A branch cable's cut end sticks out of a connector and must sit in grease, out of the rain. The cap can be moved by hand between two rails.

Datum: port centre, on the slot's inner face at its closed end; x toward that end, z outward.

- Rail slot: open at x -14, round end at x 18.2; 22.4 mm wide and 1.8 mm thick at the start, narrowing to 21.8 and 1.2 mm.
- Port outside the slot: 19 mm wide at its narrowest.
- Behind the slot, a 17.5 mm window with its floor at z -2.1 is open at the same end and should be closed.
- Cable up to 11.5 mm; its middle lies between x -3 and 3.
- A funnel seal presses into the mouth: oval rim 22.8 × 15.7 mm, 4 mm high, funnel 10.6 mm deep.
- Grease: 1.8 ml.
- Stand out 23 mm at most.
- It must not slide off by itself.
- 300,000 a year.

The cable's middle wanders 6 mm along the rail but not across it, so the cap is oval: 25.5 by 18.4 mm outside. A round cap of the longer size would not pass the 19 mm port.

Elastomer suits a part that has to grip, seal and be moved by hand. It is injection moulded, parted under the flange, with 1.5° of draft on the body.

The wall is 1.5 mm at the mouth and 2 mm from 4 mm down; that step seats the funnel seal's rim. The cavity is 16.3 mm deep, so a cable end passes the funnel by over 5 mm before it meets the floor.

The flange is 1.1 mm thick and 21.6 mm wide, loose enough to slide. Two lands on its edges are 0.3 mm tight a side in the finished position and hold it there. A heel 16 mm wide on the flange's inner face closes the window's open end, but for 0.7 mm a side and 0.5 mm at its foot.

The part in build123d (millimetres):

```python
"""End cap."""

from build123d import *

RAIL_X = 25
SLOT_R = 11.2
CAP_X, CAP_L, CAP_W, CAP_H, CAP_DRAFT = 18, 25.5, 18.4, 17.8, 1.5
CAP_WALL, CAP_STEP = 1.5, 0.5
FLANGE_T, FLANGE_R, FLANGE_START = 1.1, 10.8, 5
HEEL = (1.6, 16, 1.6)
PIP_R, PIP_H, PIP_Z, DIMPLE_R, DIMPLE_H, DIMPLE_AT = 2, 0.4, 5.2, 8, 0.2, (5.5, -2.5)
GRIP_X, GRIP_L, GRIP_H = 10, 8, 0.6  # lands on the flange's edges, 0.3 tight in the rail
RING_H = 4


def cap_hollow():
    with BuildPart(mode=Mode.PRIVATE) as part:
        for wall, depth in ((CAP_WALL, RING_H), (CAP_WALL + CAP_STEP, CAP_H - CAP_WALL)):
            with BuildSketch():
                SlotOverall(CAP_L - 2 * wall, CAP_W - 2 * wall)
            extrude(amount=depth, taper=CAP_DRAFT)
    return part.part


start, end = FLANGE_START - CAP_X, RAIL_X + SLOT_R - CAP_X
with BuildPart() as cap:
    with BuildSketch() as flange:
        with Locations(((start + end) / 2, 0)):
            Rectangle(end - start, 2 * FLANGE_R)
        fillet(flange.vertices().group_by(Axis.X)[-1], FLANGE_R - 0.1)
        with Locations((GRIP_X - CAP_X, 1 - FLANGE_R), (GRIP_X - CAP_X, FLANGE_R - 1)):
            SlotOverall(GRIP_L, 2 * (1 + GRIP_H))
    extrude(amount=FLANGE_T)
    with BuildSketch():
        SlotOverall(CAP_L, CAP_W)
    extrude(amount=CAP_H, taper=CAP_DRAFT)
    fillet(cap.edges().group_by(Axis.Z)[-1], 0.8)
    with Locations((PIP_R - PIP_H - CAP_L / 2, 0, PIP_Z)):
        Sphere(PIP_R)
    with Locations((*DIMPLE_AT, CAP_H + DIMPLE_R - DIMPLE_H)):
        Sphere(DIMPLE_R, rotation=(90, 0, 0), mode=Mode.SUBTRACT)
    add(cap_hollow(), mode=Mode.SUBTRACT)
    with BuildSketch():  # the heel closes the rail's notch
        with Locations((start + HEEL[0] / 2, 0)):
            RectangleRounded(*HEEL[:2], 0.6)
    extrude(amount=-HEEL[2])

result = cap.part
```
